Five keys in a row on a height gauge need return springs and electrical contacts. Design one piece that does both, lying on the circuit board.

Datum: the board's surface, under the centre of the lowest key; X right, Y up the row, Z towards the keys. The key centres are at Y = 0, 11.35, 22.7, 34.05 and 45.4. Each has two bare pads on the board below it, to be bridged when the key is pressed.

The keys' undersides rest at Z = 4.05 and travel 0.5 mm. They should be lightly loaded at rest and need about 1.5 N to press. Housing pegs of 2.2 mm come down at (−4.3, 5.7) and (4.3, 39.7). Housing ribs at X = ±5.5, beside the first, third and fifth keys, end at Z = 0.85 and can hold the piece down.

Free board: X −8 to 14, Y −5.4 to 52. Air must not be trapped under a pressed key. 4,000 a year.

One silicone mat, compression moulded, replaces five springs and five switches. Carbon-filled pills are laid in the mould under the plungers and bridge the pads.

The sheet is 13 × 55.8 mm and 1 mm thick. The ribs end at 0.85 mm, so they squeeze it by 0.15 mm and hold it flat. Two holes take the pegs.

Each dome is 8.8 mm wide at its foot, which leaves 2.5 mm of sheet between neighbours. It narrows to a 4.8 mm top at Z = 4.3, so the key preloads it by 0.25 mm. The plunger inside ends 0.75 mm above the board. After the preload, 0.5 mm is left, exactly the stroke, so the pill meeting the board also stops the key.

The cone between foot and plunger is about 0.6 mm thick and folds when pressed. The force of 1.5 N is to be tested on it.

A channel 1 mm wide and 0.3 mm deep along the underside joins all five hollows, so air moves from a pressed dome to the others.

CAD program (CadQuery, mm):

```python
"""Key mat. Z = 0 is the board's surface, as in the brief; the brief's datum, under the lowest key, lies at X = 9.7, Y = 17.7 here."""

import cadquery as cq

FACE = 16.5
WALL = 1.8
INSIDE = FACE - WALL
KEY_X, KEY_Y, KEY_PITCH = 9.7, 17.7, 11.35
KEY_FLANGE, KEY_STROKE = 1, 0.5
KEYS = [(KEY_X, KEY_Y + k * KEY_PITCH) for k in range(5)]
BOARD_Z = 7.65
BOARD_T = 2
BOARD_TOP = BOARD_Z + BOARD_T
MAT_W = 13
MAT_Y = (12.5, 68.3)
MAT_T = 1
MAT_PEGS, PEG_D = [(KEY_X + side * 4.3, KEY_Y + (2 + 1.5 * side) * KEY_PITCH) for side in (-1, 1)], 2.2
PRELOAD = 0.25


def mid(span):
    return sum(span) / 2


def size(span):
    return span[1] - span[0]


def turned(profile):
    """Feature: a closed profile of (diameter, z), revolved about Z."""
    points = [(d / 2, z) for d, z in profile]
    return cq.Workplane("XZ").polyline(points).close().revolve(360, (0, 0, 0), (0, 1, 0))


top, pill = INSIDE - KEY_FLANGE - BOARD_TOP + PRELOAD, KEY_STROKE + PRELOAD
dome = turned([(0, MAT_T), (8.8, MAT_T), (5, 3), (4.8, top), (0, top)])
hollow = turned([(0, 0), (7.6, 0), (7.2, MAT_T), (4.4, 2.5), (3.4, 2.5), (3, pill), (0, pill)])
pegs = cq.Workplane("XY").pushPoints(MAT_PEGS).circle(PEG_D / 2).extrude(MAT_T)
key_span = (KEY_Y, KEYS[-1][1])
channel = cq.Workplane("XY").moveTo(KEY_X, mid(key_span)).rect(1, size(key_span)).extrude(0.3)

mat = (
    cq.Workplane("XY")
    .moveTo(KEY_X, mid(MAT_Y))
    .rect(MAT_W, size(MAT_Y))
    .extrude(MAT_T)
    .edges("|Z")
    .fillet(1.5)
)
for x, y in KEYS:
    mat = mat.union(dome.translate((x, y, 0))).cut(hollow.translate((x, y, 0)))
mat = mat.cut(pegs)
mat = mat.cut(channel)  # air passes from dome to dome

result = mat
```
